Thin rubber chambers swell sideways when they are filled, and pull at the bonded seam along their floor. Something has to hold them in without stopping the bar from curling.

- The chamber body is 114 mm long, 19.8 mm wide and 17.4 mm high. Its eleven chambers sit every 9 mm, the first centred 14 mm from the inlet end. Each is 5 mm long and 17.4 mm wide inside, with 14.9 mm of free height.
- Slots 1 mm wide part the chambers and must be free to open as the bar curls.
- Under the floor lies a flat cloth strip, the strain limiter, 18 mm wide and 0.5 mm thick, with its top 1.8 mm below the chamber body. Its 2 mm holes, 7 mm either side of the centre line and midway between chambers, must stay open.
- Soft outer flanks leave 20.4 mm between them.
- Pressure: 1.4 bar in use, 2.1 bar in the proof test.
- 50 pieces a year.

Woven polyester 0.3 mm thick fits exactly between body and flanks. I cut one piece with eleven hoops, the warp running round them, and crease it over a form.

Each hoop passes under the floor as well as round the chamber, so it takes the pressure past the seam. Inner hoops are 6 mm wide with 3 mm between them, which leaves slots and holes free. The first and last run on to the ends of the body. Only a 4 mm spine under the floor joins them, so the roofs can spread as the bar curls.

The ends lap by 16 mm on the roof and are bonded. In the proof test a chamber pulls with 0.21 x 14.9 x 5 / 2 = 7.8 N, or 0.08 N/mm² over the 96 mm² lap.

The model, in FreeCAD:

```python
"""Hoop cloth. Woven polyester, sewn onto the strain limiter. Each hoop closes round a chamber and its floor, and carries the pressure past their seam."""

import FreeCAD as App
import Part
from FreeCAD import Vector

BAR_L, STRIP_W, BAR_H = 116, 22, 20
STRIP_T, FLANK_T = 2.3, 0.8  # the base strip's flanks are the smooth sides of the bar
BAR_W = STRIP_W - 2 * FLANK_T
TAPE_T, BOND = 0.3, 0.1  # thin cloth, and a line of fresh silicone
TIGHT_R = TAPE_T  # a fold that is drawn tight round an edge
BODY_W = BAR_W - 2 * TAPE_T
CHAMBERS, CHAMBER_PITCH, CHAMBER_FIRST = 11, 9, 14
SLOTS = [CHAMBER_FIRST + (k + 0.5) * CHAMBER_PITCH for k in range(CHAMBERS - 1)]
HOOP_W, HOOP_LAP, HOOP_SPINE = 6, 16, 4  # cloth right round each chamber, lapped on its roof
PLUG_HEAD = 2
BODY_L = BAR_L - PLUG_HEAD
LIMITER_T = 0.5


def folded(corners, radius):
    """The section of a thin cloth whose middle runs through these corners, with square folds that all turn the same way."""
    points = [Vector(x, y, 0) for x, y in corners]
    middle = radius + TAPE_T / 2
    sides, starts, ends = [], [], []
    for r in (radius + TAPE_T, radius):
        side = []
        start = None
        for before, corner, after in zip(points, points[1:], points[2:]):
            a = (corner - before).normalize()
            b = (after - corner).normalize()
            center = corner + (b - a) * middle
            if start is None:
                start = before + b * (middle - r)
                starts.append(start)
            fold_start, fold_end = center - b * r, center + a * r
            fold_middle = center + (a - b).normalize() * r
            side.append(Part.LineSegment(start, fold_start).toShape())
            side.append(Part.Arc(fold_start, fold_middle, fold_end).toShape())
            start = fold_end
        end = points[-1] - a * (middle - r)
        side.append(Part.LineSegment(start, end).toShape())
        ends.append(end)
        sides.append(side)
    outside, inside = sides
    first_end = Part.LineSegment(starts[1], starts[0]).toShape()
    last_end = Part.LineSegment(ends[0], ends[1]).toShape()
    return Part.Face(Part.Wire(outside + [last_end] + inside[::-1] + [first_end]))


def hoop_corners():
    """From the inner end of the lap, under the chamber's floor, to the outer end."""
    x, under, inner = (BODY_W + TAPE_T) / 2, LIMITER_T + TAPE_T / 2, BAR_H - TAPE_T / 2
    outer = inner + TAPE_T + BOND
    return [(HOOP_LAP / 2, inner), (-x, inner), (-x, under), (x, under), (x, outer), (-HOOP_LAP / 2, outer)]


HOOP_GAPS = [(z - (CHAMBER_PITCH - HOOP_W) / 2, z + (CHAMBER_PITCH - HOOP_W) / 2) for z in SLOTS]
corners = hoop_corners()

hoops = folded(corners, TIGHT_R).extrude(Vector(0, 0, BODY_L))  # the first and the last hoop reach to the ends, round inlet and plug
spine = Part.makeBox(HOOP_SPINE, 2 * STRIP_T, BODY_L, Vector(-HOOP_SPINE / 2, -STRIP_T, 0))
for start, end in HOOP_GAPS:
    gap = Part.makeBox(2 * BAR_W, 6 * BAR_H, end - start, Vector(-BAR_W, -3 * BAR_H, start))
    hoops = hoops.cut(gap.cut(spine))

result = hoops
Part.show(result)
```
